The tray of a lazy susan turns on a fixed upright spindle, which also carries the column above. Heights are from the spindle's base.

- Below: a 4 mm steel plate, with an M8 x 20 screw through it, tightened to 15 Nm. The spindle must be held meanwhile without harm to its running faces.
- Around: an acetal bush 90 mm long that stands on the same plate. Its bore is 24 mm from 6 to 62 mm high and 20 mm from 66 to 90 mm, with a cone between. Running play should be near 0.1 mm.
- Above: a 4 mm washer, clamped by an M8 stud that reaches 28 mm into the spindle. The bush needs 0.3 to 0.6 mm of end play under it.
- Load: 12 Nm of bending at mid-height.
- Dry running, with occasional damp. 60 a year.

Free-cutting 303 stainless bar suits a turned, tapped part that may get damp. The length is 90.4 mm, so the spindle itself sets 0.4 mm of end play whatever the wood around it does.

The journals are 23.9 and 19.9 mm across, 0.1 mm under the bores, and are turned in one chucking so that they share an axis. A cone from 24 to 28 mm high joins them.

Both ends are tapped M8, 22 mm deep below and 34 mm above, which is 6 mm past each screw's tip. The upper one's 60 degree mouth also takes the lathe's tailstock centre.

For tightening, a 6 mm cross hole takes a bar. It sits 39 mm up, between the two bearing bands and 10 mm clear of either tapped hole. It is the weakest section, and 12 Nm over about 378 mm³ gives 32 MPa, which is low for this steel.

The model, in FreeCAD:

```python
"""Spindle."""

import math

import FreeCAD as App
import Part
from FreeCAD import Vector

LOW_BORE, TOP_BORE, JOURNAL_L, TAPER_L = 24, 20, 24, 4  # stepped, so that the tray drops on freely and meets the journals only in its last 24 mm
RUN_PLAY, END_PLAY = 0.1, 0.4  # the spindle is longer than the bush by the end play
CHAMFER = 0.5
TOMMY_D, TOMMY_Z = 6, 39  # a bar through this hole holds the spindle while its screw is tightened
SLEEVE_PROUD = 0.5
PLATE_T = 4
TRAY_GAP = 1.5
BOLT_D = 8
BOLT_OUT = 32
BUTTON_L = 20
TOP_THREAD, LOW_THREAD = BOLT_OUT - PLATE_T + 6, BUTTON_L - PLATE_T + 6  # tapped well past both tips
TAP_DRILL, TAP_ROOM, CENTRE_D = 6.8, 4, 9.5
GRIP_T = 1
FOOT_H = 18
PLATE_SEAT = 9
PEDESTAL_H = 56.5
LOWER_H = 16
HUB_H = 6.5
SPINDLE_Z = GRIP_T + PLATE_SEAT
PEDESTAL_Z = GRIP_T + FOOT_H
HUB_Z = PEDESTAL_Z + PEDESTAL_H + TRAY_GAP
LOWER_Z = HUB_Z + HUB_H
WASHER_Z = LOWER_Z + LOWER_H + SLEEVE_PROUD + END_PLAY
SPINDLE_L = WASHER_Z - SPINDLE_Z
LOW_R, TOP_R = (LOW_BORE - RUN_PLAY) / 2, (TOP_BORE - RUN_PLAY) / 2
SPINDLE = [(LOW_R - CHAMFER, 0), (LOW_R, CHAMFER), (LOW_R, JOURNAL_L), (TOP_R, JOURNAL_L + TAPER_L), (TOP_R, SPINDLE_L - CHAMFER), (TOP_R - CHAMFER, SPINDLE_L)]


def turned(rows):
    points = [Vector(r, 0, z) for r, z in [(0, rows[0][1]), *rows, (0, rows[-1][1])]]
    profile = Part.Face(Part.makePolygon(points + points[:1]))
    return profile.revolve(Vector(0, 0, 0), Vector(0, 0, 1), 360)


spindle = turned(SPINDLE)
for z, inward, depth in ((SPINDLE_L, -1, TOP_THREAD), (0, 1, LOW_THREAD)):
    end, axis = Vector(0, 0, z), Vector(0, 0, inward)
    centre_h = CENTRE_D / 2 / math.tan(math.radians(60 / 2))
    spindle = spindle.cut(Part.makeCylinder(TAP_DRILL / 2, depth + TAP_ROOM, end, axis))
    spindle = spindle.cut(Part.makeCylinder(BOLT_D / 2, depth, end, axis))
    spindle = spindle.cut(Part.makeCone(CENTRE_D / 2, 0, centre_h, end, axis))
spindle = spindle.cut(
    Part.makeCylinder(TOMMY_D / 2, 2 * LOW_BORE, Vector(-LOW_BORE, 0, TOMMY_Z), Vector(1, 0, 0))
)

result = spindle
Part.show(result)
```
